Reservoir for a portable laser chiller, 2,000 a year. It holds 0.33 l of distilled water, plain or with 20% glycol, at −5 to 45 °C (below 0 °C only with glycol), with air above for expansion. It lies on the return side, so it sees little pressure.

Origin: the filler neck's axis at its lower shoulder; x to the rear, y to the left, z up.

- Filler neck, HDPE: carries the tank from above. Its shoulder is 40 mm across, with a 36 mm spigot reaching 3 mm down.
- Two hose spigots, HDPE: 10 mm, pointing down at x 14.5, y ±20, z −93.
- Float switch: enters from the right at x 3.5, z −48, in a rubber grommet for a 16 mm hole.
- Room, with foam lagging already deducted: x −28 to 44, y −60 to 47.

A jerk on the unit's handle makes the full tank pull on the neck with about 16 N.

A closed vessel with one wide mouth suits blow moulding; injection moulding would need two halves and a long weld. I choose HDPE because water and glycol do not attack it, and because neck and spigots are HDPE and can be spin welded to it.

The body is 60 × 88 × 90 mm with 2 mm walls. Inside that is 56 × 84 × 86 mm, about 0.4 l, so some 70 ml of air stays above the coolant. Corners are rounded to 6 mm, since the plastic stretches thin in sharp ones.

On top is a stub 40 mm across and 3 mm high. The tank is blown through it; then it is trimmed and bored to 36 mm, because a blown bore is not accurate enough for the weld. The ring that carries the tank has π × 38 × 2 = 239 mm², so 16 N gives only 0.07 MPa.

The two 10 mm holes in the floor and the 16 mm hole for the float switch are cut afterwards too.

CAD program (build123d, mm):

```python
"""Tank. The origin is the middle of its underside; the brief's origin lies at (-3.5, 0, 93), with the axes the same way."""

from build123d import *

T = 1.5
NECK_X = 202.5
NECK_HOLE = 36
STUB_H = 3
TANK_X = 206
TANK_L = 60
TANK_W = 88
TANK_H = 90
TANK_R = 6
TANK_WALL = 2
FLOAT_Z = 45
FLOAT_HOLE = 16
TANK_HOLE = 10
FOAM_T = 6
PUMP_X = 217
PUMP_Y = 20
RISER_Y = -20
TANK_PORTS = [(PUMP_X, PUMP_Y), (PUMP_X, RISER_Y)]
Y = Vector(0, 1, 0)
ON = (Align.CENTER, Align.CENTER, Align.MIN)
CUT = Mode.SUBTRACT


def seat(point, way):
    """A place whose z axis points along way."""
    return Plane(point, z_dir=way).location


FLOAT = seat((0, -TANK_W / 2, FLOAT_Z), -Y)


def holes(seats, d, depth=2 * T):
    with Locations(*seats):
        Hole(d / 2, depth)


def tank_body(inset=0, stub=STUB_H):
    """The tank's outer form with the stub that it is blown through, or the same form inset from it"""
    with BuildPart() as body:
        with Locations((0, 0, TANK_H / 2)):
            Box(TANK_L - 2 * inset, TANK_W - 2 * inset, TANK_H - 2 * inset)
        fillet(edges(), TANK_R - inset)
        with Locations((NECK_X - TANK_X, 0, TANK_H / 2)):
            Cylinder(NECK_HOLE / 2 + TANK_WALL - inset, TANK_H / 2 + stub, align=ON)
    return body.part


def tank_shell(outer, inner, port, level):
    with BuildPart() as part:
        add(tank_body(outer))
        add(tank_body(inner, FOAM_T), mode=CUT)
        holes([(x - TANK_X, y) for x, y in TANK_PORTS], port, 2 * FOAM_T)
        holes([FLOAT], level, 2 * FOAM_T)
    return part.part


with BuildPart() as part:
    add(tank_shell(0, TANK_WALL, TANK_HOLE, FLOAT_HOLE))
    fillet(edges().filter_by(GeomType.CIRCLE).sort_by_distance((NECK_X - TANK_X, 0, TANK_H - 2 * TANK_WALL))[0], TANK_WALL)

result = part.part
```
